Four of these walls close the electronics bay of a facade-washing drone against spray; we need 800 a year. Take the middle of the wall's outer face as datum.

Plates 3 mm thick lie above and below, their facing surfaces at ±25 mm. Each has two slots, 32.6 by 2.2 mm with round ends, centred 70 mm to either side and 1 mm inward of the outer face. At each end stands a metal block whose flat flank is at 45° to the wall. The flanks cross the plane of the outer face at ±121.5 mm and come closer together inward.

The wall also takes one canopy fixing: a bought press-in standoff that needs a 4.2 mm hole, 1 mm below the middle. Apart from that it carries only handling loads. All joints get sealant.

The wall has to locate itself, seal on four sides and hold one standoff. Phenolic laminate doesn't corrode, and a router cuts it from sheet without tooling.

- **Thickness:** 2 mm enters the 2.2 mm slots.
- **Tabs:** two at each long edge, 30 mm long, reach 3 mm through the plates. They fit the straight part of the slots, so the round ends don't matter.
- **Reliefs:** a cutter leaves a radius at a tab's root, which would hold the plate off. Round 3.2 mm reliefs beside each tab let the plates seat on the 50 mm high panel.
- **Ends:** they are mitred at 45° to lie along the blocks. The outer face is 242.2 mm long and the inner one 3.4 mm shorter. A 0.3 mm land stays at the outer edge so that it isn't a feather edge. About 0.05 mm is left to each flank for sealant.
- **Standoff:** its 4.2 mm hole is 1 mm below the middle.

CAD program (CadQuery, mm):

```python
"""Side wall, laid on its outer face: the origin is the middle of that face, y is up in the drone and z points into the bay."""

import math
import cadquery as cq

ARM_Z = 596
PLATE_T, PANEL_T, PLATE_GAP = 3, 2, 50
FLOOR_Z = ARM_Z - PLATE_GAP / 2  # top of the lower plate
BELLY_Z = FLOOR_Z - PLATE_T
WALL_AT, TAB_AT, TAB_L = 154.4, 70, 30  # side walls and their tabs
WALL_GAP, WALL_LAND = 0.05, 0.3  # their mitred ends lie on the hinge blocks, in sealant
BROACH_HOLE = 4.2
CANOPY_SCREW_Z = 27
BLOCK_W = 48

WALL_END = WALL_AT + PANEL_T / 2 - (BLOCK_W / 2 + WALL_GAP) * math.sqrt(2)  # where the outer face meets a block

end, edge = WALL_END - WALL_LAND, PLATE_GAP / 2
outline = cq.Workplane("XY").moveTo(-end, edge)
for s in (1, -1):  # along the top edge, then back along the bottom
    for x in (-TAB_AT, TAB_AT):
        a, b = x - TAB_L / 2, x + TAB_L / 2
        # Reliefs let the plates seat at the tabs' roots
        outline = (
            outline.lineTo(s * (a - 3.2), s * edge)
            .threePointArc((s * (a - 1.6), s * (edge - 1.6)), (s * a, s * edge))
            .lineTo(s * a, s * (edge + PLATE_T))
            .lineTo(s * b, s * (edge + PLATE_T))
            .lineTo(s * b, s * edge)
            .threePointArc((s * (b + 1.6), s * (edge - 1.6)), (s * (b + 3.2), s * edge))
        )
    outline = outline.lineTo(s * end, s * edge).lineTo(s * end, -s * edge)

result = (
    outline.close()
    .moveTo(0, BELLY_Z + CANOPY_SCREW_Z - ARM_Z)
    .circle(BROACH_HOLE / 2)
    .extrude(PANEL_T)
    .faces(">Z")
    .edges("<X or >X")
    .chamfer(PANEL_T - WALL_LAND)
)
```
